- Sits between a drone's motor and its propeller and carries thrust and torque across.
- Datum: the motor's boss face, 54 mm across. The rest of the motor's crown lies about 5 mm lower.
- A 9.96 mm shaft stub stands 30 mm out of the boss.
- The propeller has a 10 mm bore, is 10 mm thick, and has four M4 holes on a 28 mm circle. Over the motor its blades dip about 3 mm below its underside. They should clear the crown by 10 mm.
- M4 x 40 screws pass a 2 mm cover, the propeller, this part and 7.5 mm of motor cap, then a 6.5 mm threaded flange. Their tips may stand out 5 mm.
- 360 N thrust, 19 N m peak, up to 3,900 rpm.
- 80 a year.

The screws set the window for the height. To fill the 6.5 mm thread the part can be at most 14 mm high, and to keep the tips within 5 mm it must be at least 9. I take 11 mm. The blades then pass about 11 + 5 - 3 = 13 mm over the crown.

Torque goes through by friction. Four M4 screws at roughly 3 kN each give 4 x 3,000 x 0.15 x 0.014 = 25 N m against 19, an estimate to confirm on a test stand. That needs hard, flat, parallel faces, so it is a solid 7075 ring. It is turned and bored in one chucking, which keeps the 10 mm pilot true to the outside, then parted off and faced. A 38 mm diameter leaves 2.75 mm of metal outside the four 4.5 mm holes.

CAD program (CadQuery, mm):

```python
"""Propeller hub."""

import math
import cadquery as cq

CLEAR = {3: 3.4, 4: 4.5, 5: 5.5, 6: 6.6, 8: 9}
HUB_D, HUB_H, HUB_PCD, PILOT_D = 38, 11, 28, 10


def bolt_circle(d, count=4, start=45):
    return [(d / 2 * math.cos(a), d / 2 * math.sin(a)) for a in (math.radians(start + 360 * k / count) for k in range(count))]


def sleeve(outside, bore, length):
    return cq.Workplane("XY").circle(outside / 2).circle(bore / 2).extrude(length)


height = HUB_H
pilot = PILOT_D

disc = (
    sleeve(HUB_D, pilot, height)
    .faces(">Z")
    .workplane(origin=(0, 0, height))
    .pushPoints(bolt_circle(HUB_PCD))
    .hole(CLEAR[4])
)

result = disc
```
